- Wanted: the outline and drilling of a small circuit board that joins two leads to a surge-absorbing disc. The copper is drawn separately.
- Datum: centre of the housing's well; x along, y to the rear. Sizes in mm.
- Well at board level: 27.76 × 14.26. Four seats, 2 above the floor, run in from the long walls to y ±4.3 at x ±11.
- Two pegs, 1.6 across, at x ±11, y −4.3, rise 2.4 above the seats, the last 0.4 chamfered. They must hold the board by friction.
- Disc: stands upright, 12 wide. Legs 0.8 across, 7.5 apart in x and 1.6 in y, the one at −x further back. From the middle of the legs its body reaches 2.1 forward and 4.6 back.
- Leads: strands 1.2 across, insulation 2.35. They leave upward through notches at x ±8, y 5.9, 18 above the board.
- Resin poured from above must fill the space beneath.
- Creepage between the poles: at least 3.
- 50,000 a year.

Standard 1.6 mm FR4, drilled and routed in panels, suits this job. At 26.8 × 13.8 mm the board clears the well by 0.23 mm along the sides and 0.48 mm at the ends. Resin would creep slowly through such gaps, so each end has a half-round bite of 2.5 mm radius: resin goes down one and air comes up the other.

The peg holes are 1.5 mm, a 0.1 mm press on the pegs.

The middle of the disc's legs goes at y −1.5, because its body is deeper at the back; it then spans y −3.6 to 3.1, nearly central in the well. The leg holes are 1 mm and lie 6.7 mm apart edge to edge, which leaves room for copper lands and the 3 mm creepage.

The lead holes are 1.4 mm, at x ±8, y 5.4. That is 0.5 mm forward of the notches, so each lead leans 1.6°, but 0.8 mm of board remains behind the hole.

CAD program (CadQuery, mm):

```python
"""Board."""

import cadquery as cq

DEPTH = 17
WALL = 1.2
ROOM_D = DEPTH - 2 * WALL
RIB_PITCH = 22
RIB_L = 3
PEGS = [(x, RIB_L - ROOM_D / 2) for x in (-RIB_PITCH / 2, RIB_PITCH / 2)]  # at the front only, so that the board fits one way round
LEAD_PITCH = 16
BOARD_W = 26.8
BOARD_D = 13.8
BOARD_T = 1.6
BOARD_R = 1
RUNNEL_R = 2.5  # resin runs under the board at one end and air leaves at the other
PAD_Y, PAD_HOLE, PEG_HOLE = 5.4, 1.4, 1.5
DISC_Y = -1.5
LEG_PITCH = 7.5
LEG_OFFSET = 1.6
LEG_HOLE = 1
LEGS = [(-LEG_PITCH / 2, LEG_OFFSET / 2), (LEG_PITCH / 2, -LEG_OFFSET / 2)]
PADS = [(-LEAD_PITCH / 2, PAD_Y), (LEAD_PITCH / 2, PAD_Y)]
DISC_PADS = [(x, y + DISC_Y) for x, y in LEGS]

runnels = (
    cq.Workplane("XY")
    .pushPoints([(-BOARD_W / 2, 0), (BOARD_W / 2, 0)])
    .circle(RUNNEL_R)
    .extrude(BOARD_T)
)
pad_holes = cq.Workplane("XY").pushPoints(PADS).circle(PAD_HOLE / 2).extrude(BOARD_T)
disc_holes = cq.Workplane("XY").pushPoints(DISC_PADS).circle(LEG_HOLE / 2).extrude(BOARD_T)
peg_holes = cq.Workplane("XY").pushPoints(PEGS).circle(PEG_HOLE / 2).extrude(BOARD_T)

board = (
    cq.Workplane("XY")
    .box(BOARD_W, BOARD_D, BOARD_T, centered=(True, True, False))
    .edges("|Z")
    .fillet(BOARD_R)
    .cut(runnels)
    .cut(pad_holes)
    .cut(disc_holes)
    .cut(peg_holes)
)

result = board
```
